Beside a cutting machine's track, five supply lines pass from the hall into a drag chain, and this part anchors them. A 12 mm cable comes through a gland M20 x 1.5, a 20 mm cable through a gland M32 x 1.5, and air, oxygen and fuel each through a bulkhead union M20 x 1.5. The glands have 8 mm of thread; the unions have 12 mm and a 5 mm lock nut behind. Spanners are 24 mm for M20 and 36 mm for M32. The part stands on two steel flat bars on the floor, each 40 mm wide, with centres 350 mm apart, and the lines must cross it 28 mm above the bars to run level into the chain. Expect tugs on the hoses, boots and grinding dust; 60 a year are needed.

Five threaded holes in a row, standing upright on two bars, need no more than a flat plate. It is laser-cut from S235, tapped, welded to the bars and painted.

- **Thickness 6 mm.** That gives four turns of a 1.5 mm thread, so the glands need no nut. With the 5 mm lock nut it uses 11 of the union's 12 mm.
- **Length 390 mm.** The ends finish flush with the outer edges of the bars.
- **Pitch 62 mm.** Between the corners of the 36 mm hexagon and its 24 mm neighbour 27 mm stay free for a spanner.
- **Height 60 mm.** The M32 hole, centred 28 mm up, keeps 12 mm of metal below and 16 mm above.

The upper corners are rounded to 10 mm, because people walk past them.

The part in build123d (millimetres):

```python
"""Inlet plate."""

import math
from build123d import *

BACK = (0, 1, 0)


def pair(half, middle=0):
    return (middle - half, middle + half)


def row(count, pitch, middle=0):
    return [middle + (k - (count - 1) / 2) * pitch for k in range(count)]


CHAIN_H = 50
TROUGH_T = 3
TROUGH_FOOT = (320, 40, 10)
FLOOR_CHAIN_Z = TROUGH_FOOT[2] + TROUGH_T + CHAIN_H / 2
INLET_L = 390
INLET_T = 6
INLET_H = 60
INLET_XS = row(5, 62)
UNION_D = 20
INLET_Z = FLOOR_CHAIN_Z - TROUGH_FOOT[2]
GLANDS = {"Mains gland": (20, 24, 12), "Source gland": (32, 36, 20)}  # EN 62444: thread, spanner, cable


def facing(spot, way):
    """A place whose +z points along way."""
    return Location(Plane(origin=spot, z_dir=way))


def bosses(spots, way, d, length, mode=Mode.ADD):
    with Locations(*(facing(spot, way) for spot in spots)):
        Cylinder(d / 2, length, align=(Align.CENTER, Align.CENTER, Align.MIN), mode=mode)


def holes(spots, way, d, depth):
    bosses(spots, way, d, depth, Mode.SUBTRACT)


def outline(corners):
    """A sketch through corners (u, v), or (u, v, radius) where they are rounded."""
    area = sum(a[0] * b[1] - b[0] * a[1] for a, b in zip(corners, [*corners[1:], corners[0]]))
    corners = list(corners if area > 0 else corners[::-1])
    points, bends = [Vector(c[:2]) for c in corners], []
    for before, corner, after, given in zip([points[-1], *points], points, [*points[1:], points[0]], corners):
        if len(given) > 2 and given[2]:
            a, b = (before - corner).normalized(), (after - corner).normalized()
            half = math.acos(a.dot(b)) / 2
            reach = given[2] / math.tan(half)
            bends.append([corner + a * reach, corner + (a + b).normalized() * given[2] * (1 / math.sin(half) - 1), corner + b * reach])
        else:
            bends.append([corner])
    edges = []
    for bend, following in zip(bends, [*bends[1:], bends[0]]):
        if len(bend) > 1:
            edges.append(Edge.make_three_point_arc(*bend))
        if (following[0] - bend[-1]).length > 1e-6:
            edges.append(Edge.make_line(bend[-1], following[0]))
    return Face(Wire(edges))


def along_y(sketch, y, mode=Mode.ADD):
    extrude(Plane.XZ.offset(-min(y)) * sketch, abs(y[1] - y[0]), dir=BACK, mode=mode)


half, threads = INLET_L / 2, [size for size, _, _ in GLANDS.values()] + [UNION_D] * 3
with BuildPart() as plate:
    along_y(outline([(-half, 0), (half, 0), (half, INLET_H, 10), (-half, INLET_H, 10)]), pair(INLET_T / 2))
    for x, size in zip(INLET_XS, threads):
        holes([(x, -INLET_T / 2, INLET_Z)], BACK, size, INLET_T)

result = plate.part
```
